Pin that joins a cylinder's rod, a jaw lever and a synchronising link. All heights are from the lower lug's underside.

- Lower lug: 0 to 20 mm, hole 45 mm.
- Rod eye: 23 to 123 mm, with two 45 mm bronze bushes, 40 mm long, one at each end. The cylinder pushes 159 kN at 55 mm.
- Upper lug: 126 to 141 mm, hole 45 mm.
- Link: 142 to 167 mm, with a hardened steel bush of 45 mm. It pulls about 120 kN against the cylinder.
- A frame plate lies at 174 mm.
- Another frame plate has its top at -8 mm, with a window through which the pin goes in while the jaws are open. When they close, the pin's lower end passes over solid plate.
- Eye and link swing; the pin stays with the lugs. A 6 mm plate with a 35.4 mm hole, screwed under the lower lug, holds it.
- It is fitted from below. Grit and grease. 150 a year.

The two pulls tip the pin, so the lower lug carries (159 × 78.5 + 120 × 21) / 123.5 = 121 kN. Its middle lies 33 mm from the middle of the nearest bush, which gives about 4 kN m, or 450 MPa in a 45 mm pin. S355 would bend. Quenched and tempered 42CrMo4 yields at about 650 MPa.

The pin is turned from bar. Three bushes move on it, one of them hard steel, so the shank is induction hardened and ground to 44.95 mm.

It needs no head or nut. The shank is 167 mm long and ends flush with the link's top, 7 mm below the frame plate, with a 1.5 mm chamfer to find the bushes from below. At the bottom a 35 mm spigot, 6 mm long, fits the retaining plate and is welded to it. 42CrMo4 may crack if it is welded cold, so that end is first heated to about 250 °C. The weld fills the spigot's 2 mm chamfer and stays clear of the frame plate, 2 mm below. One screw in that plate then stops the pin from both turning and dropping.

The model, in CadQuery:

```python
"""Rod pin."""

import cadquery as cq

PLAY = 0.05  # running fits, taken off the shaft
LEVER_PIN_D = 45  # holes in the lugs and bushes
FLAG_T = 6
ROD_PIN_L = 167
PIN_SPIGOT_D = 35

result = (
    cq.Workplane("XY")
    .circle((LEVER_PIN_D - PLAY) / 2)
    .extrude(ROD_PIN_L)
    .faces(">Z")
    .edges()
    .chamfer(1.5)
    .faces("<Z")
    .workplane()
    .circle(PIN_SPIGOT_D / 2)
    .extrude(FLAG_T)
    .faces("<Z")
    .edges()
    .chamfer(2)
)
```
